- Holds a scraper that cleans two soil-pressing discs on a transplanter.
- Datum: the centre line of the discs' post, at the height of the scraper's screws.
- Post: 25 mm square, upright. Its left side is taken by a clamp lug; the right side is free. The nearest hole in that side begins 20 mm above the datum.
- Scraper: a flat plate across the machine, its front face 76 mm behind the datum. Two M5 screws, one on the centre line and one 15 mm to the left, with nuts in front.
- The discs leave 50 mm free on either side of the centre line.
- Wet soil pushes the scraper up with about 100 N.
- 800 a year.

The scraper needs a flat seat across the machine, and the post offers a flat side along it. One strip with a single right-angle bend joins the two. It is laser cut from 3 mm S235 and bent to a 3 mm inner radius.

The strip stands on edge, 26 mm high. Soil pushes upward, its stiff way: 100 N x 63.5 mm behind the post is 6.4 N m, or 19 MPa in bending. The push also twists the strip, whose middle lies 14 mm to the right of the centre line. With all of it at the left disc, 50 mm out, that is 100 N x 64 mm = 6.4 N m, or 88 MPa in shear. Together they come to at most 153 MPa; S235 yields at 235 MPa, so the strip holds. At 13 mm above the datum it ends clear of the post's hole.

Its front end overlaps the post's right side by 21.5 mm for the weld. The bent flange reaches 24 mm left of the centre line, which leaves 9 mm beyond the outer screw. The nearer screw is 12.5 mm from the strip, so its nut can turn.

The two holes are 5.5 mm. Everything stays well inside the 50 mm that the discs leave.

CAD program (CadQuery, mm):

```python
"""Scraper arm."""

import cadquery as cq

SCRAPER_X = -76
SCRAPER_SCREWS = (0, 15)

t = 3  # sheet thickness
r = 3  # inner bend radius
x_in, y_out, y_in = SCRAPER_X + t, -14 - t / 2, -14 + t / 2

arm = (
    cq.Workplane("XY")
    .polyline([(9, y_out), (9, y_in), (x_in, y_in), (x_in, 24), (SCRAPER_X, 24), (SCRAPER_X, y_out)])
    .close()
    .extrude(13, both=True)
)
arm = arm.edges(cq.selectors.NearestToPointSelector((x_in, y_in, 0))).fillet(r)
arm = arm.edges(cq.selectors.NearestToPointSelector((SCRAPER_X, y_out, 0))).fillet(r + t)

screws = (
    cq.Workplane("YZ", origin=(SCRAPER_X, 0, 0))
    .pushPoints([(y, 0) for y in SCRAPER_SCREWS])
    .circle(5.5 / 2)
    .extrude(t)
)

result = arm.cut(screws)
```
